- Fixed centre of a small drone motor. It joins the wound stator and two bearings to the arm.
- Datum: arm's top face, z up, on the motor's axis.
- Arm: 2.5 mm thick, with four 2.2 mm holes 6 mm from the axis, 90 degrees apart, and a 7 mm centre hole. M2 x 5 screws come from below.
- Bearings: 3 x 7 x 3 mm, one from z 0 to 3 and one from z 8.1 to 11.1. Upward thrust arrives at the lower one, downward pushes at the upper.
- Stator: 9 mm bore, from z 4.1 to 8.1. Its coils reach down to z 3.1, outward of a 5 mm radius.
- Above z 11.1 the rotor turns, 0.5 mm away.
- Load: 5 N upward, 0.08 N m of torque, and heat from the windings.
- 12,000 a year; outdoor grit.

Everything except the four threads is round about one axis, so the base is turned from aluminium bar. Aluminium also leads the windings' heat down into the foot. The threads are tapped in a jig and the piece is anodised.

The foot is 16.6 mm across and 2.5 mm thick. That gives the M2 threads 2.5 mm of length and leaves 0.6 mm under the coils. Between each thread and the lower bearing's seat 1.5 mm of metal remains.

Each end of the column is bored to 6.99 mm, 3 mm deep, for a light press on the bearing. The 6 mm bore between them leaves a shoulder behind each outer ring, so thrust both ways ends on solid metal. The wall round the upper bearing is 1 mm. The column is 8.97 mm, which leaves 0.03 mm for adhesive in the stator, and a 9.6 mm collar sets the stator's height at z 4.1.

The part in build123d (millimetres):

```python
"""Motor base."""

from build123d import *

GLUE_GAP = 0.03
DISH_Z = 11.6
FOOT_D, FOOT_T, FOOT_SCREW_R = 16.6, 2.5, 6  # 12 mm cross, to clear the lower bearing
COLUMN_D, COLLAR_D, COLUMN_BORE, BEARING, SHIM = 9, 9.6, 6, (3, 7, 3), (4.2, 0.5)  # bearing 683
COLUMN_H, BEARING_SEAT = DISH_Z - SHIM[1], BEARING[1] - 0.01  # N7
STATOR_Z = 4.1
ABOVE = (Align.CENTER, Align.CENTER, Align.MIN)


def outline(points, mode=Mode.ADD):
    """A polygon through the points, whichever way round they run."""
    area = sum(a[0] * b[1] - b[0] * a[1] for a, b in zip(points, [*points[1:], points[0]]))
    return Polygon(*(points if area > 0 else points[::-1]), align=None, mode=mode)


def turned(profile):
    """A solid of revolution about z from (radius, z) points."""
    with BuildPart(mode=Mode.PRIVATE) as part:
        with BuildSketch(Plane.XZ):
            outline(profile)
        revolve(axis=Axis.Z)
    return part.part


seat, bore, deep = BEARING_SEAT / 2, COLUMN_BORE / 2, BEARING[2]
with BuildPart() as part:
    add(turned([(seat + 0.2, 0), (FOOT_D / 2, 0), (FOOT_D / 2, FOOT_T), (COLLAR_D / 2, FOOT_T), (COLLAR_D / 2, STATOR_Z), ((COLUMN_D - GLUE_GAP) / 2, STATOR_Z),
                ((COLUMN_D - GLUE_GAP) / 2, COLUMN_H - 0.3), (COLUMN_D / 2 - 0.3, COLUMN_H), (seat + 0.2, COLUMN_H), (seat, COLUMN_H - 0.2), (seat, COLUMN_H - deep),
                (bore, COLUMN_H - deep), (bore, deep), (seat, deep), (seat, 0.2)]))
    with PolarLocations(FOOT_SCREW_R, 4):
        Cylinder(1, FOOT_T, align=ABOVE, mode=Mode.SUBTRACT)  # M2

result = part.part
```
